A small robot's left upper arm carries the servo that swings it sideways at the shoulder, and holds the forearm at the elbow, 46.5 mm lower; both axes run fore and aft, and the shoulder's is the datum. The shoulder's cheeks stand 16.9 mm in front and 16.4 mm behind; the servo is 22.8 x 12.4 mm and 18.5 mm deep below its ears, which lie 5.4 mm behind, its shaft points rearward, and opposite it a 5 mm pin has an 8 mm head, 3 mm thick, to be held. At the elbow the forearm fills the same depth, sweeps 12.6 mm, needs a way in for its lead from above, and brings a 5 mm pin in front and a horn with an 18 mm arm, 16.4 to 20.9 mm behind. Either joint may stall at 0.18 N m; 400 a year.

Two jobs set the shape: a box for the servo above, and a fork round the forearm below.

The box is 21.8 mm deep: 18.5 mm of servo, 0.3 mm of play, and a 3 mm back wall in which the pin's head is drawn tight by a screw. That leaves 0.5 mm to the front cheek. The box is open on its inner side, so the servo slides in with its lead on.

The fork's front cheek is 4 mm thick with a 5.3 mm bore. The rear one is 4.5 mm and takes the horn in a ribbed recess. A bridge joins them 19.5 mm above the elbow, which leaves about 7 mm over the forearm for the lead. Elbow stall twists the bridge, 13 x 4.5 mm, to about 180 / (0.265 x 13 x 4.5²) = 2.6 MPa.

It is filament-printed in PLA on its outer side. The fork's outline then lies in the layers, and the servo's seat opens upward.

The part in FreeCAD (millimetres):

```python
"""Left upper arm. Holds the roll servo above, and forks round the forearm below."""

import math
import FreeCAD as App
import Part
from FreeCAD import Vector

UPPER_ARM = 46.5  # roll axis to elbow
CASE_L, CASE_W = 22.8, 12.4
CASE_DOWN = 18.5
CASE_NEAR = 6.1  # shaft to the nearer end
CASE_MID = CASE_NEAR - CASE_L / 2
EAR_PITCH = 27.8
EAR_HOLES = [(CASE_MID + way * EAR_PITCH / 2, 0) for way in (1, -1)]
COLLAR_TOP = 10
LEAD_Z = -15
GAP = 0.5  # between a link and the cheeks of its fork
SEAT_L, SEAT_W, SEAT_PLAY = 23.3, 12.8, 0.3
LINK_BACK = 3  # the wall behind a seat's floor, which holds the pin's head
SEAT_DEPTH = CASE_DOWN + SEAT_PLAY + LINK_BACK  # from the ears to the back of the link
SEAT_HALF = 7.6  # half of a link's thickness across its servo
LEAD_SLOT = (4.6, 3)
PIN_CHEEK, HORN_CHEEK = 4, 4.5
CHEEK_IN = COLLAR_TOP + 2 * GAP
HORN_TOP = CHEEK_IN + HORN_CHEEK
FORK = PIN_CHEEK + GAP + SEAT_DEPTH + HORN_TOP
FORK_INSIDE = (PIN_CHEEK - FORK / 2, FORK / 2 - HORN_CHEEK)
EARS_Y = FORK / 2 - HORN_TOP  # for the servos whose shafts point to the rear
LINK_FRONT = EARS_Y - SEAT_DEPTH
HORN_HUB, HORN_TIP, HORN_REACH, HORN_T = 7, 4, 18, 1.5
HORN_SCREW_AT = 10.8
HORN_PLAY = 0.1  # a side: a push fit for arm and hub
HORN_RIBS, HORN_RIB_W, HORN_BITE = (5, 15), 2, 0.03  # ribs on the recess's flanks pinch the arm at its root and its tip
PRY_NOTCH = (4.6, 4.8)
SPLINE_WAY = (5.6, 3.3)  # groove by which the shaft enters its fork
PIN_BORE = 5.3
PIN_HEAD, PIN_NECK = 8, 6.8  # the octagonal head across its flats, at its rim and at its faces
PIN_LIP, PIN_VEE = 0.4, 1  # from each face of the head to where the V begins, and to the rim
PIN_PROFILE = [(PIN_NECK, 0), (PIN_NECK, -PIN_LIP), (PIN_HEAD, -PIN_VEE), (PIN_HEAD, PIN_VEE - LINK_BACK), (PIN_NECK, PIN_LIP - LINK_BACK), (PIN_NECK, -LINK_BACK)]
PIN_PLAY, PIN_SLOT_L, PIN_DRIVER = 0.1, 20, 3.2  # a side in the slot that leads to the head's seat, its length, and the way for the driver
PIN_WAYS = {"shoulder roll": (-90, -45), "elbow": (-90, -45), "hip": (0, 45), "knee": (0, -45), "ankle": (90, 135)}
LEAD_IN, EDGE_BREAK = 0.3, 0.5
PILOT = 1.6
SMALL_PILOT = 1.1
PILOT_DEPTH = 7
PIN_SCREW, PIN_SCREW_HOLE = (1.4, 12), 1.5
ARM_INNER = -5.4
ARM_TOP, ARM_CROWN = 13.7, 3
BRIDGE_TOP, BRIDGE_T = -22.5, 4.5
ARM_FORK_W, ARM_FORK_OVER, ARM_FORK_CORNER, ARM_FORK_BEVEL = 16.4, 10.3, 4.8, 3
RIGHTWARD, REARWARD, UP = Vector(1, 0, 0), Vector(0, 1, 0), Vector(0, 0, 1)


def polygon(points):
    """A closed wire through these points."""
    return Part.makePolygon([*points, points[0]])


def front(y, corners, crown):
    """A face seen from the front, x across, z up: lines through the corners, closed by an arc through the crown."""
    points = [Vector(x, y, z) for x, z in corners]
    arc = Part.Arc(points[-1], Vector(crown[0], y, crown[1]), points[0])
    return Part.Face(Part.Wire([*Part.makePolygon(points).Edges, arc.toShape()]))


def block(xs, ys, zs):
    """A box between two values on each axis."""
    return Part.makeBox(*(abs(b - a) for a, b in (xs, ys, zs)), Vector(min(xs), min(ys), min(zs)))


def ease_fork(part, *places):
    """A lead-in round the ends of a fork's cheeks, whose inner faces lie at these places along y."""
    rounds = [edge for edge in part.Edges if isinstance(edge.Curve, Part.Circle)]
    return part.makeChamfer(LEAD_IN, [edge for edge in rounds if any(abs(edge.CenterOfMass.y - at) < 0.01 for at in places)])


def break_edges(part, *ends):
    """A small bevel round the faces at these ends along y."""
    return part.makeChamfer(EDGE_BREAK, [edge for edge in part.Edges if any(abs(edge.CenterOfMass.y - end) < 0.01 for end in ends)])


def both_sides(points):
    """A right half outline and its mirror image, as one outline."""
    return [*points, *((-x, y) for x, y in reversed(points))]


def horn_outline(z, play=0.0):
    tip, hub, reach = HORN_TIP / 2 + play, HORN_HUB / 2 - 0.4 + play, HORN_REACH - HORN_TIP / 2
    r = HORN_HUB / 2 + play
    # where the arm's straight flanks leave the hub
    slope = (hub - tip) / reach
    x = (hub * slope + math.sqrt((hub * slope) ** 2 + (1 + slope**2) * (r**2 - hub**2))) / (1 + slope**2)
    y = hub - slope * x
    root_a, root_b = Vector(x, y, z), Vector(x, -y, z)
    tip_a, tip_b = Vector(reach, tip, z), Vector(reach, -tip, z)
    return Part.Wire([
        Part.Arc(root_a, Vector(-r, 0, z), root_b).toShape(),
        Part.LineSegment(root_b, tip_b).toShape(),
        Part.Arc(tip_b, Vector(reach + tip, 0, z), tip_a).toShape(),
        Part.LineSegment(tip_a, root_a).toShape(),
    ])


def pin_head():
    """Hangs from z = 0: an octagon whose rim is a V."""
    sections = []
    for across, z in PIN_PROFILE:
        r = across / 2 / math.cos(math.pi / 8)
        angles = [math.radians(22.5 + 45 * i) for i in range(8)]
        sections.append(polygon([Vector(r * math.cos(a), r * math.sin(a), z) for a in angles]))
    return Part.makeLoft(sections, True, True)


def pin_seat(slot_way, screw_way):
    """What a link's back wall gives up for its pin, below z = 0: the head's seat, the slot that leads to it, the driver's way and the screw's pilot"""
    wall, turn = [(across / 2 + PIN_PLAY, z) for across, z in reversed([(PIN_NECK, SEAT_PLAY), *PIN_PROFILE[1:]])], math.copysign(1, slot_way - screw_way)
    slot = Part.Face(polygon([Vector(0, y, z) for y, z in both_sides(wall)])).extrude(RIGHTWARD * PIN_SLOT_L)
    driver = Part.Face(polygon([
        Vector(PIN_NECK / 2, -turn * PIN_DRIVER / 2, SEAT_PLAY),
        Vector(PIN_SLOT_L, -turn * PIN_DRIVER / 2, SEAT_PLAY),
        Vector(PIN_SLOT_L, turn * PIN_SLOT_L, SEAT_PLAY),
        Vector(PIN_NECK / 2, turn * PIN_NECK / 2, SEAT_PLAY),
    ])).extrude(UP * -(LINK_BACK + SEAT_PLAY))
    pilot = Part.makeCylinder(SMALL_PILOT / 2, PIN_SCREW[1] + GAP, PIN_SCREW_AT, RIGHTWARD * -1)
    lead = Part.makeCylinder(PIN_SCREW_HOLE / 2, (PIN_HEAD + PIN_NECK) / 2 + LEAD_IN, PIN_SCREW_AT, RIGHTWARD * -1)  # leads the screw's point in
    seat = pin_head().fuse(slot.rotated(Vector(), UP, slot_way))
    for tool in (driver, pilot, lead):
        seat = seat.fuse(tool.rotated(Vector(), UP, screw_way))
    return seat.removeSplitter()


def servo_seat(open_side, lead_way, pin):
    """What a link gives up for its servo, in the servo's coordinates: the pocket, open to one side, the lead's slot, the pilots, and the seat of the named joint's pin."""
    ends, floor, out = (CASE_MID - SEAT_L / 2, CASE_MID + SEAT_L / 2), -CASE_DOWN - SEAT_PLAY, open_side * CASE_W
    seat = block(ends, (-open_side * SEAT_W / 2, out), (floor, 1))
    rims = []
    for z, grow in ((0, LEAD_IN), (-LEAD_IN, 0)):
        x1, x2 = ends[0] - grow, ends[1] + grow
        y1, y2 = sorted((-open_side * (SEAT_W / 2 + grow), out + open_side * grow))
        rims.append(polygon([Vector(x1, y1, z), Vector(x2, y1, z), Vector(x2, y2, z), Vector(x1, y2, z)]))
    seat = seat.fuse(Part.makeLoft(rims, True, True))
    seat = seat.fuse(block((CASE_NEAR, CASE_NEAR + lead_way), (-open_side * LEAD_SLOT[0] / 2, out), (LEAD_Z - LEAD_SLOT[1] / 2, LEAD_Z + LEAD_SLOT[1] / 2)))
    for x, y in EAR_HOLES:
        seat = seat.fuse(Part.makeCylinder(PILOT / 2, PILOT_DEPTH, Vector(x, y, -PILOT_DEPTH)))
    seat = seat.fuse(pin_seat(*PIN_WAYS[pin]).translated(Vector(0, 0, floor)))
    return seat.removeSplitter()


def horn_seat(entry, notch=1):
    """What a cheek gives up for its horn, in the horn's coordinates: recess, hub hole, pilots, pry notch and the groove for the shaft.

    The ribs carry the torque without play (18 N and 8 MPa each at stall); the screw only keeps the arm down."""
    floor = HORN_TOP - HORN_T
    seat = Part.Face(horn_outline(floor, HORN_PLAY)).extrude(UP * HORN_T)
    for at in HORN_RIBS:
        seat = seat.cut(block((at - HORN_RIB_W / 2, at + HORN_RIB_W / 2), (-HORN_HUB / 2, HORN_HUB / 2), (floor, HORN_TOP)))
    seat = seat.fuse(Part.Face(horn_outline(floor, -HORN_BITE)).extrude(UP * HORN_T))
    seat = seat.fuse(block((HORN_SCREW_AT - PRY_NOTCH[0] / 2, HORN_SCREW_AT + PRY_NOTCH[0] / 2), (0, notch * PRY_NOTCH[1]), (floor, HORN_TOP)))
    seat = seat.removeSplitter()
    seat = seat.fuse(Part.makeLoft([horn_outline(HORN_TOP - LEAD_IN - HORN_PLAY, -HORN_PLAY), horn_outline(HORN_TOP, LEAD_IN)], True, True))
    seat = seat.fuse(Part.makeCylinder(HORN_HUB / 2 + HORN_PLAY, HORN_CHEEK, Vector(0, 0, CHEEK_IN)))
    seat = seat.fuse(Part.makeCylinder(SMALL_PILOT / 2, HORN_CHEEK, Vector(HORN_SCREW_AT, 0, CHEEK_IN)))
    groove = Part.makeBox(CASE_L, *SPLINE_WAY, Vector(0, -SPLINE_WAY[0] / 2, CHEEK_IN))
    seat = seat.fuse(groove.rotated(Vector(), UP, entry))
    return seat.removeSplitter()


def pin_bore(cheek=PIN_CHEEK):
    """The bearing hole in the other cheek, with a lead-in at each end, in the servo's coordinates."""
    inner, r = -SEAT_DEPTH - GAP, PIN_BORE / 2
    points = [(0, inner), (0, inner - cheek), (r + LEAD_IN, inner - cheek), (r, inner - cheek + LEAD_IN), (r, inner - LEAD_IN), (r + LEAD_IN, inner)]
    return Part.Face(polygon([Vector(x, 0, z) for x, z in points])).revolve(Vector(), UP, 360)


PIN_SCREW_AT = Vector(PIN_NECK / 2, 0, -LINK_BACK / 2)  # on a pivot pin
ARM_SERVO = App.Placement(Vector(0, EARS_Y, 0), App.Rotation(UP, RIGHTWARD, REARWARD, "ZXY"))  # in an arm link; its -y is the inner side

inner, bridge = SEAT_HALF - ARM_FORK_W, BRIDGE_TOP - BRIDGE_T
end = -UPPER_ARM - ARM_FORK_CORNER
part = front(
    -FORK / 2,
    [(SEAT_HALF, end), (SEAT_HALF, BRIDGE_TOP), (inner + ARM_FORK_BEVEL, BRIDGE_TOP), (inner, BRIDGE_TOP - ARM_FORK_BEVEL), (inner, end)],
    (inner + ARM_FORK_W / 2, -UPPER_ARM - ARM_FORK_OVER),
).extrude(REARWARD * FORK)
part = break_edges(part, -FORK / 2, FORK / 2)
part = part.cut(block((inner, SEAT_HALF), FORK_INSIDE, (bridge, -2 * UPPER_ARM)))
part = ease_fork(part, *FORK_INSIDE)
part = part.cut(block((inner, ARM_INNER), FORK_INSIDE, (bridge, BRIDGE_TOP)))
link = front(
    LINK_FRONT,
    [(SEAT_HALF, ARM_TOP - ARM_CROWN + 1), (SEAT_HALF, BRIDGE_TOP), (ARM_INNER, BRIDGE_TOP), (ARM_INNER, ARM_TOP - ARM_CROWN)],
    (1.5, ARM_TOP),
).extrude(REARWARD * SEAT_DEPTH)
part = part.fuse(link).removeSplitter()
part = part.cut(servo_seat(-1, CASE_W, pin="shoulder roll").transformed(ARM_SERVO.toMatrix()))
elbow = App.Placement(Vector(0, 0, -UPPER_ARM), App.Rotation()) * ARM_SERVO
part = part.cut(horn_seat(entry=90).transformed(elbow.toMatrix()))
part = part.cut(pin_bore().transformed(elbow.toMatrix()))

result = part.removeSplitter()
Part.show(result)
```
